The hollow forearm of a palletizing robot has an opening at its elbow end, left by the casting core. It needs a lid that keeps dust and splashes out.

- The opening is a slot, 100 mm long and 40 mm wide with round ends.
- Around it is a flat pad, 160 × 62 mm with 14 mm corner radii, centred on the slot.
- Two M6 threads, 14 mm deep, lie 130 mm apart along the pad, both 10 mm to the same side of its long centre line.
- A fitter may lean on it by hand: 200 N in the middle.
- It rides on the moving arm, so it should be light.
- It is seen, and painted with the arm's colour.
- 200 a year.

A flat sheet is enough, laser-cut with its two 6.6 mm holes and then powder coated. A moulded lid would need a tool for 200 pieces a year.

The outline follows the pad, 160 × 62 mm with 14 mm corners. That gives 11 mm of overlap beside the slot and 30 mm beyond its ends, where the screws sit.

The sheet is 3 mm thick. Taken as a 40 mm wide strip across the slot, 200 N gives 33 MPa; 1 mm sheet would see 300 MPa and dent. The thickness also keeps the long edges down between only two screws. Aluminium 5052 resists damp and keeps the lid at about 80 g. It has no gasket, so it stops dust and splashes but would not hold back standing water.

The model, in build123d:

```python
"""Forearm cover."""

import math
from collections import namedtuple
from build123d import *

ARM_L = 1220
GAUGE_L = 34
Bolts = namedtuple("Bolts", "circle count thread")
Reducer = namedtuple("Reducer", "output body flange z0 z1 length case carrier bore ratio kg")
Motor = namedtuple("Motor", "side length pilot bolts plate shaft reach key centre kg")
RV3 = Reducer(250, 272, 330, 30, 52, 130, Bolts(302, 16, 12), Bolts(190, 10, 16), 0, 221, 44)
RV5 = Reducer(190, 198, 246, 24, 42, 105, Bolts(222, 12, 10), Bolts(166, 12, 10), 0, 141, 18)
MAIN_MOTOR = Motor(190, 270, 180, Bolts(215, 4, 12), 12, 28, 60, 8, 10, 28)
CLAMP_HOLE = 6.8  # holes by which castings are screwed to the machine table
CLEARANCE = {3: 3.4, 4: 4.5, 5: 5.5, 6: 6.6, 8: 9, 10: 11, 12: 13.5, 16: 17.5, 24: 25}
A3_Y = -204
COVER_T = 3
VANE_X = 176
A3_GAUGE_Y = -160
A3_GAUGE_Z = 14
ARM_ROWS = [  # x, y of both sides, z of bottom and top
    (112, -128, 85, -122, 205),
    (330, -120, 44, -110, 190),
    (560, -146, 4, -108, 166),
    (790, -168, -30, -106, 138),
    (1010, -168, -47, -108, 120),
    (1215, -136, -52, -114, 114)]
ELBOW_R = 165
A3_MOTOR_Y = 55
MOTOR_WALL = 26
A5_Y = -6
ARM_SEAT_Y = -171.5  # a pad level with the outer side seats the casting on the machine table
PILLAR_HOLE = 24


def facing(point, way):
    """A place on a face, with z along the face's outward normal."""
    return Pos(*point) * {"+z": Rot(0, 0, 0), "-z": Rot(180, 0, 0), "+y": Rot(-90, 0, 0), "-y": Rot(90, 0, 0), "+x": Rot(0, 90, 0), "-x": Rot(0, -90, 0)}[way]


def polar(r, degrees):
    return r * math.cos(math.radians(degrees)), r * math.sin(math.radians(degrees))


def ring(place, bolts):
    return [place * Pos(*polar(bolts.circle / 2, (k + 0.5) * 360 / bolts.count)) for k in range(bolts.count)]


def grid(place, dx, dy):
    return [place * Pos(x, y) for x in sorted({-dx / 2, dx / 2}) for y in sorted({-dy / 2, dy / 2})]


def down(z=0):
    return facing((0, 0, z), "-z")


Holes = namedtuple("Holes", "places d depth kind through")


def tapped(places, thread, depth, through=False):
    return Holes(places, thread, depth, "tap", through)


def drilled(places, d, depth, through=True):
    return Holes(places, d, depth, "drill", through)


def passing(places, thread, depth):
    return drilled(places, CLEARANCE[thread], depth)


def pillar_holes(places):
    return tapped(places, 12, PILLAR_HOLE)


A3_ON_ARM = facing((0, A3_Y, 0), "+y")
A5_ON_ARM = facing((ARM_L, A5_Y, 0), "-y")
A3_MOTOR = facing((0, A3_MOTOR_Y, 0), "+y")
ARM_BACK = facing((ARM_ROWS[0][0] - 6, -20, 166), "-x")
ARM_HOLES = dict(
    elbow=tapped(ring(A3_ON_ARM * down(RV3.z1), RV3.case), 12, 30),
    wrist=tapped(ring(A5_ON_ARM * down(RV5.z1), RV5.case), 10, 28),
    motor=tapped(ring(A3_MOTOR, MAIN_MOTOR.bolts), 12, 25),
    elbow_oil=tapped([A3_MOTOR * Pos(0, y) for y in (-116, 116)], 18, MOTOR_WALL, True),
    wrist_oil=tapped([facing((ARM_L, -140, -72), "-y")], 18, 23, True),
    cover=tapped(grid(ARM_BACK * Pos(10, 0), 0, 130), 6, 14),
    clips=tapped([facing((x, y, 0), "-y") for x, y in ((380, -122), (600, -148), (900, -169))], 10, 20),
    branch=tapped([Pos(0, -20, ELBOW_R)], 10, 17),
    clamp=drilled([facing((-194, ARM_SEAT_Y, 15), "-y")], CLAMP_HOLE, 60),
    gauge=tapped([facing((VANE_X + GAUGE_L + 2, A3_GAUGE_Y, A3_GAUGE_Z), "+x")], 8, GAUGE_L - 2, True),
    hose=pillar_holes([facing((x, y, 80), "-y") for x, y in ((500, -130), (950, -162))]))


def cut_holes(*patterns):
    add([place * down() * Solid.make_cylinder(holes.d / 2, holes.depth + 2 * holes.through) for holes in patterns for place in holes.places], mode=Mode.SUBTRACT)


def plate(length, width, thickness, *patterns, corner=2):
    """A plate with its top face at z = 0."""
    with BuildPart() as part:
        with BuildSketch():
            RectangleRounded(length, width, corner)
        extrude(amount=-thickness)
        if patterns:
            cut_holes(*patterns)
    return part.part


result = plate(62, 160, COVER_T, passing([ARM_BACK.inverse() * p for p in ARM_HOLES['cover'].places], 6, COVER_T), corner=14)
```
